Design the insulating body that brings five terminals through the joint of a wiper gearbox. Datum: root of the middle terminal, y out to the plug, z up.

The terminals arrive finished: 2.8 x 0.8 mm tabs at 5 mm pitch, tips at y = 11. The three from x = 0 to 10 continue inside as springs, rising at y = -2.2 and pushing back with about 2 N. The loom plug fills 27 x 6 mm, has a key groove at x = -7.5 and latches underneath.

A gasket 2.5 mm wide must be able to frame the body at y = 2. The frame's foot is at z = -8, 31.6 mm wide; its sides lean out 8 degrees up to z = 14.5. The cover's groove there is 4.2 mm wide.

A housing pier, 6.4 mm wide, ends at z = 16.5 with an M3 thread at (17, -4.5). Three 1.4 mm wires arrive from -x and need holding.

Splash outside, grease inside. 200,000 yearly.

PBT with 30 % glass insulates, stands the grease and holds its shape in the heat. It is injection moulded round the terminals, so assembly has no slots to close. But the plastic shrinks and doesn't bond to the metal, so a hairline path stays along each terminal, where splash could creep in. The first mouldings are still to be leak tested; if they fail, a thin layer of sealing resin on the shroud's floor, round the tabs, closes it.

A 4 mm flange fills the gasket's frame and stands in the groove. Its leaning sides press into the rubber as the cover closes. Above the shroud, three pockets core it to 2 mm, so that it doesn't sink in the mould. Below the shroud its foot stays solid, 4 x 3.5 mm; at 1 % shrinkage that sinks by some 0.04 mm, which the rubber follows.

Outside, a shroud with 1.5 mm walls runs to y = 17, well past the tabs. It has a 1.6 mm key rib, a ramped catch below and a step in its mouth.

Inside, a rib behind each spring terminal backs its riser up to z = 14.5. A lug takes the M3 screw with its head sunk, and two cheeks straddle the pier with 0.1 mm play each side at the screw and 0.06 mm at the flange, so one screw is enough to stop it turning. A comb with 1.2 mm gaps grips the 1.4 mm wires.

The model, in FreeCAD:

```python
"""Connector."""

import math
import FreeCAD as App
import Part
from FreeCAD import Vector

GAP = 2
PLUG_Z = -16.5
PLUG_W, PLUG_H, PLUG_FLOOR, PLUG_L, PLUG_STEP, PLUG_WALL = 30, 9, 2.5, 17, 2.5, 1.5
WEDGE_T = 4
WEDGE_HALF = 15.8
WEDGE_FOOT = -8
WEDGE_TOP = -GAP - PLUG_Z
WEDGE_ANGLE = 8
LUG_AT, LUG_T, PIER_W = (17, -4.5), 2.5, 6.4  # it is screwed to a pier of the housing
BLADE_W, BLADE_T, BLADE_PITCH, BLADE_Y, WIRE_PITCH = 2.8, 0.8, 5, (-2.3, 11), 2.2
BLADE_X = [k * BLADE_PITCH for k in range(-2, 3)]  # DIN 72552: 53 low, 53b high, and the sliders: 31 common, 53e park out, 53a park feed
SLIDER_BEND_R, RISER_Y = 1.6, -2.2


def rectangle(x0, x1, z0, z1, r=0):
    return [(x0, z0, r), (x1, z0, r), (x1, z1, r), (x0, z1, r)]


def outline(corners, y, inset=0):
    """The wire at y around convex corners (x, z, radius), drawn in by inset."""
    points = [Vector(x, y, z) for x, z, _ in corners]
    n = len(points)
    bends = []
    for k in range(n):
        p, r = points[k], max(corners[k][2] - inset, 0)
        a = (points[k - 1] - p).normalize()
        b = (points[(k + 1) % n] - p).normalize()
        half = a.getAngle(b) / 2
        inward = (a + b).normalize() * (1 / math.sin(half))
        p = p + inward * inset
        if r > 0:
            setback = r / math.tan(half)
            bends.append([p + a * setback, p + inward * (r - r * math.sin(half)), p + b * setback])
        else:
            bends.append([p])
    edges = []
    for k, bend in enumerate(bends):
        if len(bend) == 3:
            edges.append(Part.Arc(*bend).toShape())
        edges.append(Part.LineSegment(bend[-1], bends[(k + 1) % n][0]).toShape())
    return Part.Wire(edges)


def across(corners, y0, y1, taper=0):
    """An outline in x and z, drawn from y0 to y1."""
    inset = abs(y1 - y0) * math.tan(math.radians(taper))
    return Part.makeLoft([outline(corners, y0), outline(corners, y1, inset)], True, True)


def post(at, d, z0, z1, taper):
    """A round core from z0 up, d across at its end z1."""
    foot = d / 2 + (z1 - z0) * math.tan(math.radians(taper))
    return Part.makeCone(foot, d / 2, z1 - z0, Vector(*at, z0))


def wedge():
    """The connector's flange."""
    head = WEDGE_HALF + (WEDGE_TOP - WEDGE_FOOT) * math.tan(math.radians(WEDGE_ANGLE))
    return [(-head, WEDGE_TOP, 0), (-WEDGE_HALF, WEDGE_FOOT, 2), (WEDGE_HALF, WEDGE_FOOT, 2), (head, WEDGE_TOP, 0)]


def make_blade(tail=BLADE_Y[0]):
    """A blade from its tail to its tip along y, with two wings that anchor it in the plastic."""
    w, y = BLADE_W / 2, 0.6
    side = [(w, tail), (w, y), (w + 0.5, y), (w + 0.5, y + 1.3), (w, y + 1.3), (w, BLADE_Y[1] - 1), (w - 0.6, BLADE_Y[1])]
    points = side + [(-px, py) for px, py in side[::-1]]
    wire = Part.makePolygon([Vector(px, py, -BLADE_T / 2) for px, py in points + points[:1]])
    return Part.Face(wire).extrude(Vector(0, 0, BLADE_T))


def make_slider():
    """A slider's blade and its strip, bent up past the top of the flange."""
    t = BLADE_T / 2
    bend = SLIDER_BEND_R + t
    top = WEDGE_TOP + 1

    def at(y, z):
        return Vector(-BLADE_W / 2, y, z)

    def middle(r):
        return at(RISER_Y + bend - r * math.sqrt(0.5), bend - r * math.sqrt(0.5))

    outer = [at(RISER_Y + bend, -t), middle(bend + t), at(RISER_Y - t, bend)]
    inner = [at(RISER_Y + t, bend), middle(bend - t), at(RISER_Y + bend, t)]
    strip = Part.Wire([
        Part.LineSegment(at(0, -t), outer[0]).toShape(),
        Part.Arc(*outer).toShape(),
        Part.LineSegment(outer[2], at(RISER_Y - t, top)).toShape(),
        Part.LineSegment(at(RISER_Y - t, top), at(RISER_Y + t, top)).toShape(),
        Part.LineSegment(at(RISER_Y + t, top), inner[0]).toShape(),
        Part.Arc(*inner).toShape(),
        Part.LineSegment(inner[2], at(0, t)).toShape(),
        Part.LineSegment(at(0, t), at(0, -t)).toShape(),
    ])
    return Part.Face(strip).extrude(Vector(BLADE_W, 0, 0)).fuse(make_blade(0))


def shroud(wall, y0, y1):
    """The connector's shroud from y0 to y1, narrowing that way; with a wall, its hollow."""
    return across(rectangle(wall - PLUG_W / 2, PLUG_W / 2 - wall, wall - PLUG_H / 2, PLUG_H / 2 - wall, 2.5 - wall), y0, y1, 0.7)


connector = across(wedge(), 0, WEDGE_T, 0.6).fuse(shroud(0, WEDGE_T - 1, PLUG_L))
connector = connector.cut(shroud(PLUG_WALL, PLUG_L, PLUG_FLOOR))

# step in the mouth
connector = connector.cut(Part.makeBox(PLUG_W, PLUG_STEP, 2 * PLUG_H, Vector(-4, PLUG_L - PLUG_STEP, -PLUG_H)))

# cores the flange out
for c in (-11, 0, 11):
    connector = connector.cut(across(rectangle(c - 4.8, c + 4.8, PLUG_H / 2 + PLUG_WALL, WEDGE_TOP - PLUG_WALL, 0.8), WEDGE_T, 2, 1))

# keys the plug from the mouth down
key = BLADE_X[0] + BLADE_PITCH / 2
connector = connector.fuse(across(rectangle(key - 0.8, key + 0.8, 1, PLUG_H / 2 - 0.7), PLUG_FLOOR, PLUG_L, 0.7))

# catch for the plug's latch
z, y = -PLUG_H / 2, PLUG_L - PLUG_STEP
catch = [(y - 5.5, z + 0.5), (y - 5.5, z - 1.5), (y - 4.5, z - 1.5), (y - 0.5, z + 0.5)]
catch = Part.makePolygon([Vector(-2, py, pz) for py, pz in catch + catch[:1]])
connector = connector.fuse(Part.Face(catch).extrude(Vector(4, 0, 0)))

# ribs that back the sliders
for c in BLADE_X[2:]:
    connector = connector.fuse(across(rectangle(c - 1.8, c + 1.8, -2, WEDGE_TOP), 0, RISER_Y))

# comb that grips the three wires
for z in [(k - 0.5) * WIRE_PITCH for k in range(4)]:
    connector = connector.fuse(across(rectangle(-15, -13.2, z - 0.5, z + 0.5), 0, RISER_Y, 0.6))

# lug; its cheeks straddle the pier
x, half, seat = LUG_AT[0], PIER_W / 2 + 0.15, -PLUG_Z
connector = (
    connector.fuse(across(rectangle(x - half - 1.4, x + half + 1.4, seat - 7, seat + 2), 0, 2 * LUG_AT[1], 0.6))
    .cut(across(rectangle(x - half, x + half, seat - 0.06, seat + 3), 2 * LUG_AT[1], 0, 0.6))
    .cut(post(LUG_AT, 6, -25, seat - LUG_T, 0.7))
    .cut(post(LUG_AT, 3.3, seat - LUG_T, seat + 0.2, 1))
)

for k, x in enumerate(BLADE_X):
    terminal = make_blade() if k < 2 else make_slider()
    connector = connector.cut(terminal.translated(Vector(x, 0, 0)))

result = connector.removeSplitter()
Part.show(result)
```
